A belt-driven crank shakes sample tubes up and down at 2,100 rpm. Distances x run along the shaft from the push rod's line.
- Stroke: 34 ±0.2 mm.
- The connecting rod, 15 mm thick and centred at x 0, has an undivided eye. Its ball bearing (bore 12, inner ring 18.4 mm across) lies at x -4 to 6.
- Main bearings: bore 17, inner rings 24.4 mm across, at x 30 to 42 and 64.1 to 76.1. A loose spacer, 22 mm across, fills the gap between their inner rings. The shaft passes a 34 mm hole just before the first.
- A counterweight, 16 mm thick at x 10 to 26, sits opposite the pin on a flat 10 mm from the axis, with two M5 screws 16 mm apart.
- Pulley: a taper bush of 11 mm bore, x 83 to 105.3, with a key 4 mm wide and 16 mm long.
- The rod loads the pin with 1,200 N, reversing every turn.
- 300 a year.

The undivided eye must slide on from a free end, so the crank is overhung and made in one piece. It is turned from quenched and tempered 42CrMo4: first the shaft, then the pin, 17 mm off centre for the 34 mm stroke.

Bending is greatest at the first main bearing, 35 mm from the rod's bearing: 1,200 x 35 / 482 = 87 MPa on 17 mm. At the pin's shoulder it is 1,200 x 5 / 170 = 35 MPa. Both are modest for this steel. But sharp corners where the first main seat and the pin's seat meet their shoulders would invite cracks under a load that reverses 35 times a second. So each has a radius of 0.5 mm, just under the 0.6 mm corners of the bearings' rings. Even so the stress there about doubles: at the main seat's corner, 29 mm from the rod's bearing, 1,200 x 29 / 482 = 72 MPa becomes some 160 MPa, against roughly 400 MPa that this steel bears in reversed bending.

The web's radius of 26 mm just covers the pin's 17 mm shoulder, which ends 25.5 mm from the axis. That shoulder and the 22 mm one at the main bearing touch inner rings only. Circlips in grooves hold the bearings from the other side.

Seats are 0.01 mm over the bearings' bores, for a light press fit. Between the main seats the shaft drops to 16.8 mm, which leaves less to grind. Flat, screw holes and keyway are milled.

The part in CadQuery (millimetres):

```python
"""Crankshaft. The brief's x is z here, from the same zero; the shaft's axis is x = y = 0 and the pin lies toward -y."""

import cadquery as cq

THROW = 17
UPRIGHT_X = 28
UPRIGHT_T = 48
LIP_T = 2
RETAINER_X = UPRIGHT_X + UPRIGHT_T + 0.1  # the second main bearing ends here, 0.1 mm proud of its housing
MAIN = (17, 24.4, 40, 12)
EYE = (12, 18.4, 32, 10)
MAIN_X = (UPRIGHT_X + LIP_T, RETAINER_X - MAIN[3])
WEB_X, WEB_T, WEB_R, WEB_FLAT, WEB_TAP, ABUT_D = 10, 16, 26, 10, (5, 11), 22
WEIGHT_SCREWS = (-8, 8)
EYE_X = -4
PULLEY_X = 83
PULLEY_BORE = 11
SHAFT_END = PULLEY_X + 23
MAIN_R, PIN_R = (MAIN[0] + 0.01) / 2, (EYE[0] + 0.01) / 2  # bearing seats m5
CORNER_R = 0.5  # where these seats meet their shoulders; the bearings' rings have corners of 0.6
KEY_W, KEY_L, KEY_X, KEY_FLOOR = 4, 16, (PULLEY_X + SHAFT_END) / 2, 3  # DIN 6885
SHAFT_CLIP_D, PIN_CLIP_D, CLIP_W = 16.2, 11.5, 1.1  # grooves for DIN 471 17 x 1 and 12 x 1
SHAFT_RELIEF = (16.8, MAIN_X[0] + MAIN[3] + 2, 18)  # between the seats: diameter, start, length


def groove(r, d, z, width=CLIP_W):
    return [(r, z), (d / 2, z), (d / 2, z + width), (r, z + width)]


SHAFT = [(0, WEB_X), (WEB_R, WEB_X), (WEB_R, WEB_X + WEB_T), (ABUT_D / 2, WEB_X + WEB_T), (ABUT_D / 2, MAIN_X[0]), (MAIN_R, MAIN_X[0]),
         *groove(MAIN_R, *SHAFT_RELIEF), *groove(MAIN_R, SHAFT_CLIP_D, RETAINER_X), (MAIN_R, PULLEY_X - 2), (8, PULLEY_X),
         (PULLEY_BORE / 2, PULLEY_X), (PULLEY_BORE / 2, SHAFT_END - 0.5), (5, SHAFT_END), (0, SHAFT_END)]
PIN_CLIP = WEB_X - EYE_X
CRANK_PIN = [(0, 0), (8.5, 0), (8.5, PIN_CLIP - EYE[3]), (PIN_R, PIN_CLIP - EYE[3]), *groove(PIN_R, PIN_CLIP_D, PIN_CLIP),
             (PIN_R, PIN_CLIP + 2.5), (5.7, PIN_CLIP + 3.5), (0, PIN_CLIP + 3.5)]


def turned(outline):
    return cq.Workplane("XZ").polyline(outline).close().revolve(360, (0, 0, 0), (0, 1, 0))


def round_corner(piece, r, z):
    """Round the corner where a seat of radius r meets its shoulder at z."""
    reach = r + 0.1
    corner = cq.selectors.BoxSelector((-reach, -reach, z - 0.1), (reach, reach, z + 0.1), boundingbox=True)
    return piece.edges(corner).fillet(CORNER_R)


def make_key():
    return cq.Workplane("ZX", origin=(0, KEY_FLOOR, KEY_X)).slot2D(KEY_L, KEY_W).extrude(KEY_W)


crank_pin = round_corner(turned(CRANK_PIN), PIN_R, PIN_CLIP - EYE[3]).rotate((0, 0, 0), (1, 0, 0), 180).translate((0, -THROW, WEB_X))

# seat of the counterweight
seat = (
    cq.Workplane("XY", origin=(0, WEB_FLAT, WEB_X))
    .box(2 * WEB_R, WEB_R, WEB_T + 2, centered=(True, False, False))
)

tap_d, tap_deep = WEB_TAP
taps = (
    cq.Workplane("XZ", origin=(0, WEB_FLAT, WEB_X + WEB_T / 2))
    .pushPoints([(x, 0) for x in WEIGHT_SCREWS])
    .circle(tap_d / 2)
    .extrude(tap_deep)
)

shaft = round_corner(turned(SHAFT), MAIN_R, MAIN_X[0]).union(crank_pin).cut(seat).cut(taps).cut(make_key())

result = shaft
```
